- Closes the filler of a drone's 16 L spray tank, opened by gloved hands at every refill.
- Datum: the top rim of the filler neck; its axis leans 15 degrees.
- Neck: HDPE, 80 mm bore, outside thread 96 x 3 mm from the rim to 18 mm below it. The tank's surface is 24 mm below the rim.
- Seal: a flat rubber ring, 94 mm outside, 86 mm inside, 2.5 mm thick. It must stay in the cap when the cap is off.
- Air valve: a rubber umbrella with an 18 mm skirt, whose stem snaps into a 5 mm hole in a 3 mm wall. It lets air in as up to 3.5 L/min is sprayed, and no liquid out.
- Crop chemicals, sun and washing.
- 400 a year.

PP stands up to crop chemicals and moulds well. At 400 a year an unscrewing mould isn't justified, so the cap is moulded with a plain bore on a straight-pull tool and the 96 x 3 thread is turned afterwards.

The thread is 13.5 mm long, four and a half turns. A relief of 96.4 mm above it gives the tool room to run out. Beyond that the bore returns to 92.8 mm, which pinches the 94 mm seal and keeps it in the cap. With the cap shut, the rim squeezes the seal by 0.5 mm, a fifth of its thickness.

Fourteen ribs bring the outside to 110 mm and give wet gloves a grip. They taper towards the top, so the cap leaves the mould.

The roof is 3 mm thick, as the valve needs. Four 2 mm air holes surround its stem and lie well under the skirt, which covers them when no air is drawn.

The part in CadQuery (millimetres):

```python
"""Filler cap. z = 0 is its open end, 18 mm below the neck's rim when the cap is shut; z points up along the neck's axis."""

import cadquery as cq

NECK_D = 96
CAP_H = 23
CAP_WALL = 3
CAP_RIBS = 14
CAP_THREAD = 13.5
CAP_RELIEF_END = 18.2
CAP_MINOR = 92.8
CAP_RELIEF = 96.4
VENT_D = 5
CAP_ROOF = CAP_H - CAP_WALL

r = NECK_D / 2


def rib_section(w, out):
    return (
        cq.Sketch()
        .polygon([(r + 2, -w), (r + out, 1 - w), (r + out, w - 1), (r + 2, w), (r + 2, -w)])
        .vertices(">X")
        .fillet(1)
    )


part = (
    cq.Workplane("XZ")
    .polyline([
        (0, CAP_ROOF),
        (CAP_MINOR / 2, CAP_ROOF),
        (CAP_MINOR / 2, CAP_RELIEF_END),
        (CAP_RELIEF / 2, CAP_RELIEF_END),
        (CAP_RELIEF / 2, CAP_THREAD),
        (r, CAP_THREAD),
        (r, 0),
        (r + 3.2, 0),
        (r + 2.8, CAP_H),
        (0, CAP_H),
    ])
    .close()
    .revolve(360, (0, 0), (0, 1))
    .edges(">Z")
    .fillet(4)
)

foot = rib_section(2.8, 7)
top = rib_section(2.2, 6).moved(cq.Location((0, 0, CAP_H - 4)))
rib = cq.Workplane("XY").placeSketch(foot, top).loft(ruled=True)
for k in range(CAP_RIBS):
    part = part.union(rib.rotate((0, 0, 0), (0, 0, 1), k * 360 / CAP_RIBS))

result = (
    part.faces(">Z")
    .workplane(origin=(0, 0, CAP_H))
    .hole(VENT_D, CAP_WALL)
    .faces(">Z")
    .workplane(origin=(0, 0, CAP_H))
    .polarArray(5.5, 0, 360, 4)
    .hole(2, CAP_WALL)  # under the skirt of the umbrella valve
)
```
